A hardened guide rail, 70 mm wide and 30 mm thick, lies flat along each flank of a 400 mm square steel beam. Please design what carries it on one beam section, 5,875 mm long.

Measured out from the flank, the rail's inner edge stands at 5 mm and its M12 screws at 25 mm. There are 47 screws at a pitch of 125 mm, the first 62.5 mm from the section's end. Rollers run on the rail's top and underside, between 45 and 74 mm from the flank, and nothing may touch them. Each presses with up to 23 kN.

The rail must lie straight over the whole runway, though welding will bow the beam. We can grind long weldments but not mill them. Indoors, with coolant mist. We need 36 a year.

A plain flat bar does this, welded along the flank. It is sawn from S355 of 40 × 30 mm; grinding takes 0.5 mm off the top and the outer edge and leaves 39.5 × 29.5.

The width stops 5.5 mm short of the lower rollers. The thickness comes from the overhang: 23 kN acts 59.5 mm from the flank, which is 1.37 kN m. Spread at 45 degrees over 119 mm of bar, that gives about 80 MPa at the root.

A beam this long can bow by millimetres, far more than the 0.5 mm that grinding takes off. So a straight jig holds the bars while they are welded on, and the seams take up the tube's own bow and twist. The weldment is then stress-relieved, and straightened until the bars are true within that 0.5 mm. Only then are seat and edge ground, in one setting, and the holes drilled. The outer edge is the reference from which the rail is set by gauge. The M12 threads go right through the bar, so chips fall out below.

The model, in OpenSCAD:

```openscad
// Rail ledge. y counts outward from the rail's inner edge, so the beam's flank lies at y = -5.

$fn = 96;
eps = 0.1;

SECTION = 5875;
X_RAIL = [70, 30, 12, 20, 125];
LEDGE = [-5, 34.5, 29.5];

function row(length, pitch) =
    let (count = floor(length / pitch))
    [for (k = [0 : count - 1]) (k - (count - 1) / 2) * pitch];

function rail_screws(rail, length) =
    [for (x = row(length, rail[4])) [x, rail[3]]];

// x runs along it, and the seat lies at z = 0.
module seat_strip(pad, length) {
    translate([-length / 2, pad[0], -pad[2]])
        cube([length, pad[1] - pad[0], pad[2]]);
}

module rail_pad(pad, rail, length) {
    difference() {
        seat_strip(pad, length);
        for (p = rail_screws(rail, length))
            translate([p[0], p[1], -pad[2] - eps])
                cylinder(d = rail[2], h = pad[2] + 2 * eps);
    }
}

rail_pad(LEDGE, X_RAIL, SECTION);
```
